Please design the shaft that joins a robot's shoulder gear to its arm. Zero is the mounting face of the bearing housing, and plus is outward, towards the arm.

- Gear: bore 14 mm, from -35.5 to -12.5, with a 5 x 5 x 20 key. Both are C45 steel.
- Bearings: two 6002, bore 15 mm, at 14 to 23 and 37 to 46. A DIN 471 circlip for 15 mm follows at 46.
- Housing throat: 24 mm, up to 14.
- Arm hub: bore 14 mm, starting at 79 and 58 mm deep, with a 5 x 5 x 32 key. Two set screws press on that key at 99 and 117.

A slip clutch limits the torque to 10 N m. If someone pulls the arm sideways, the shaft also sees 36 N m of bending, outside the bearings. A pin in the gear stops the arm just past each end of its swing. The same pull against that stop bypasses the clutch, and puts up to 36 N m of torque through the shaft. It swings through 100° and never spins. Make 20 a year.

Bending governs here, not torque. I turn the shaft from C45 steel, 161.5 mm long, and black it against rust.

A 20 mm collar from -12.5 to 14 gives the gear one shoulder and the first bearing the other, and clears the housing's throat by 2 mm all round. From there the shaft is 15 mm for the bearings, with a 14.3 mm circlip groove at 46. Both ends are 13.98 mm, so the bearings slide over the outer end and gear and hub slip on by hand.

The keyways are 5 mm wide and 3 mm deep, and lie on the same side. The hub's is centred at 108, midway between the set screws.

Across that keyway the section modulus is about 203 mm³, so 36 N m gives at most 177 MPa. C45 yields above 300. At 10 N m the gear's key carries 10 / 0.007 = 1,430 N on about 15 x 2 mm, or 48 MPa.

Against the stop, 36 N m of torque gives about 76 MPa of shear in the shaft, which counts as 132 MPa of tension, so bending still governs. The gear's key then carries 36 / 0.007 = 5,140 N, or 171 MPa, which C45 bears too.

CAD program (CadQuery, mm):

```python
"""Shoulder shaft."""

import cadquery as cq

SHAFT_D = 15
BEARING_W = 9
BEARING_Z = 14
SPACER_L = 14
CLIP_Z = BEARING_Z + 2 * BEARING_W + SPACER_L
SHAFT_GROOVE = 14.3
SHAFT_GROOVE_W = 1.1
COLLAR_D, LEAD_IN = 20, 0.5
CHEST_Y = 69
CHEST_T = 5
CHEST_OUT = CHEST_Y + CHEST_T
GEAR_GAP = 12.5
GEAR_W = 10
GEAR_HUB_L = 13
SEAT_D = 14
SHAFT_SEAT = 13.98
ARM_KEY_W = 5
ARM_KEY_DEEP = 3
GEAR_KEY_L = 20
HUB_KEY_L = 32
HUB_Y = 153
HUB_FLANGE_T = 8
HUB_SCREWS = (20, 38)
ARM_Y = 208


def turned(profile):
    """Revolves a profile of (radius, z) about z."""
    return cq.Workplane("XZ").polyline(profile).close().revolve(360, (0, 0, 0), (0, 1, 0))


def keyway(r, wide, long, deep, z):
    """The seat for a round-ended key in the +x side of a shaft."""
    return cq.Workplane(key_plane(r, deep, z)).slot2D(long, wide).extrude(deep + 1)


def key_plane(r, deep, z):
    return cq.Plane((r - deep, 0, z), (0, 0, 1), (1, 0, 0))


def circlip_groove(d=SHAFT_GROOVE, z=CLIP_Z):
    return turned([(d / 2, z), (d, z), (d, z + SHAFT_GROOVE_W), (d / 2, z + SHAFT_GROOVE_W)])


SHAFT_START = -GEAR_GAP - GEAR_W - GEAR_HUB_L
SHAFT_STEP, SHAFT_END = HUB_Y - CHEST_OUT, ARM_Y - HUB_FLANGE_T - CHEST_OUT
GEAR_KEY = (ARM_KEY_W, GEAR_KEY_L, ARM_KEY_DEEP, (SHAFT_START - GEAR_GAP) / 2)
HUB_KEY = (ARM_KEY_W, HUB_KEY_L, ARM_KEY_DEEP, SHAFT_STEP + sum(HUB_SCREWS) / 2)

collar, seat, end, c = COLLAR_D / 2, SHAFT_D / 2, SHAFT_SEAT / 2, LEAD_IN
shaft = (
    turned([(0, SHAFT_START), (end - c, SHAFT_START), (end, SHAFT_START + c), (end, -GEAR_GAP), (collar, -GEAR_GAP), (collar, BEARING_Z), (seat, BEARING_Z),
            (seat, SHAFT_STEP), (end, SHAFT_STEP), (end, SHAFT_END - c), (end - c, SHAFT_END), (0, SHAFT_END)])
    .cut(circlip_groove())
    .cut(keyway(SEAT_D / 2, *GEAR_KEY))
    .cut(keyway(SEAT_D / 2, *HUB_KEY))
)

result = shaft
```
